- Holds the front of the two-piece plastic pod under a drone's motor, so that the shells can't swing in toward the spinning motor.
- Datum: the motor's axis at the top of the nozzle hanger's round flange, 68 mm across; x along the arm, z up.
- The flange is screwed up against four M5 posts at x = ±27, y = ±11. The bracket may sit between flange and posts.
- The pod's two M3 screws come from the sides at x = −9, z = 27. The shells seat at y = ±30.
- A 6 mm spray hose passes up the axis, through the flange's 13 mm bore, and must not chafe.
- Load: only the shells' own weight, with vibration at 33 to 55 Hz.
- Damp, with spray mist about; 1,600 a year.

The load is light, so what matters is reaching two side screws from a flange that is already clamped. One strip of 2 mm 5052 does it, laser cut and bent up twice into a U.

The foot is 66 × 36 mm, enough to lie under all four posts, with 5.5 mm holes for their screws. The screws that hold the flange therefore clamp the bracket too, and it needs none of its own. The two legs are 20 mm wide and stand with their outer faces 60 mm apart, where the shells seat. They end 7 mm above the pod's screws.

Two millimetres is too thin for a good M3 thread, and a loose nut couldn't be held inside the closed pod. Each leg therefore has a 4.2 mm hole for a clinch nut. On the axis a 10 mm hole takes a rubber grommet round the hose.

The model, in FreeCAD:

```python
"""Pod bracket. Clamped between the nozzle hanger's flange and its posts; its two legs take the pod's front screws.

z = 0 is the arm's centre line, 26 mm above the flange's top (SEAT_TOP).
"""

import FreeCAD as App
import Part
from FreeCAD import Vector

Y = Vector(0, 1, 0)
SIDES = (-1, 1)
CLEAR = {2: 2.4, 3: 3.4, 4: 4.5, 5: 5.5, 6: 6.6}  # clearance holes, ISO 273
CLAMP_AT = (-120, -74)
CLAMP_R = 28
PLATE_Z = 36
POD_SCREWS = [(CLAMP_AT[0], 12, CLAMP_R), (-9, 1, 30)]  # along, height, distance of the seat from the middle
POD_BRACKET_T, POD_BRACKET_FOOT, POD_BRACKET_W, POD_BRACKET_END, CLINCH_NUT = 2, (66, 36), 20, 7, (4.2, 0.9, 6.3, 1.5)  # the nut: shank, its length, body, its height
HANGER_POST = (8, 60, 7)
HOSE_GROMMET = (5.8, 10, 12.5, 1.5)
HANGER_POSTS = [(a * 27, b * 11) for a in SIDES for b in SIDES]  # the hanger hangs from the motor plate, clear of the pod and the motor's screws
SEAT_TOP = PLATE_Z - HANGER_POST[1] - POD_BRACKET_T

POD_BRACKET_HOLES = [((0, 0), HOSE_GROMMET[1])] + [(p, CLEAR[5]) for p in HANGER_POSTS]

t, (x, z, half) = POD_BRACKET_T, POD_SCREWS[1]


def block(half_width, bottom, r):
    """A block across the legs, up to their ends, with its two lower long edges rounded."""
    box = Part.makeBox(POD_BRACKET_W, 2 * half_width, z + POD_BRACKET_END - bottom,
                       Vector(x - POD_BRACKET_W / 2, -half_width, bottom))
    edges = [e for e in box.Edges
             if abs(e.CenterOfMass.z - bottom) < 0.01 and abs(abs(e.CenterOfMass.y) - half_width) < 0.01]
    return box.makeFillet(r, edges)


legs = block(half, SEAT_TOP, 2 * t).cut(block(half - t, SEAT_TOP + t, t))

length, width = POD_BRACKET_FOOT
foot = Part.makeBox(length, width, t, Vector(-length / 2, -width / 2, SEAT_TOP))
foot = foot.makeFillet(3, [e for e in foot.Edges if abs(e.CenterOfMass.z - (SEAT_TOP + t / 2)) < 0.01])

bracket = legs.fuse(foot).removeSplitter()

holes = [Part.makeCylinder(d / 2, t, Vector(*at, SEAT_TOP)) for at, d in POD_BRACKET_HOLES]
holes.append(Part.makeCylinder(CLINCH_NUT[0] / 2, 2 * half, Vector(x, -half, z), Y))

result = bracket.cut(holes)
Part.show(result)
```
